The shaft lifts a mower's cutting deck: two levers near its middle turn it, and two arms at its ends carry the deck. It runs in plain 10.24 mm bores in the chassis walls, from 63 to 80 mm each side of the centre, with 10 mm lip seals just outside them. The levers are centred 12.5 mm each side, and 3 mm cross pins drive the shaft 6.6 mm to either side of each lever's middle. The arms, 9.6 mm wide with 10.15 mm bores, are centred at 89 mm and pinned likewise, all pins parallel. The shaft can only be slid in from one side, through walls and levers. If the drive stalls, each lever pushes with 250 N across the shaft and turns it with 8 Nm. The ends are wet. Yearly need: 30,000.

The shaft has to pass through walls and levers from one side, so it is a plain 10 mm bar without shoulders, 190 mm long. Centreless-ground 303 stainless bar needs no turning on its diameter. Its surface, ordered at Ra 0.2 to 0.8 µm, suits the lip seals as delivered, which that of a merely drawn bar may not, and it resists wet grass.

Bending decides the diameter. Each lever's 250 N act 59 mm from the middle of the nearer bore, which makes 14.7 Nm. Over about 94 mm³ at a pin hole that is 156 MPa, and only in a stall. The holes run along the neutral plane of this bending, so they cost little.

Six 3 mm cross holes, at 5.9, 19.1 and 89 mm each side, take the pins. They are parallel, so one jig drills them all and both arms hang at the same angle. Both ends have a 0.5 mm chamfer, which leads the shaft through the bores. It can't spare the seals by itself, since their lips must also pass the sharp edges of the pin holes at 89 mm. So the seals go on from outside, after the shaft and before the arms, over a thin smooth sleeve that covers the shaft's end and this hole. The shaft ends 1.2 mm beyond the arms.

The part in OpenSCAD (millimetres):

```openscad
// Lift shaft.

$fn = 96;

PIVOT_Y = 84;
LEVER_Y = 12.5;
LEVER_HUB = 5;
PIN_D = 3;
ARM_Y = PIVOT_Y + 5;
SHAFT_D = 10;
SHAFT_HALF = ARM_Y + 6;
CHAMFER = 0.5;
PIN_Y = concat(
    [-ARM_Y, ARM_Y],
    [for (side = [1, -1], s = [-1, 1]) side * LEVER_Y + s * (LEVER_HUB + 1.6)]
);

module chamfered_rod(d, half, c) {
    rotate_extrude()
        polygon([
            [0, -half],
            [d / 2 - c, -half],
            [d / 2, -half + c],
            [d / 2, half - c],
            [d / 2 - c, half],
            [0, half]
        ]);
}

module shaft() {
    difference() {
        chamfered_rod(SHAFT_D, SHAFT_HALF, CHAMFER);
        for (y = PIN_Y)
            translate([0, 0, -y])
                rotate([90, 0, 0])
                    cylinder(d = PIN_D, h = SHAFT_D + 2, center = true);
    }
}

shaft();
```
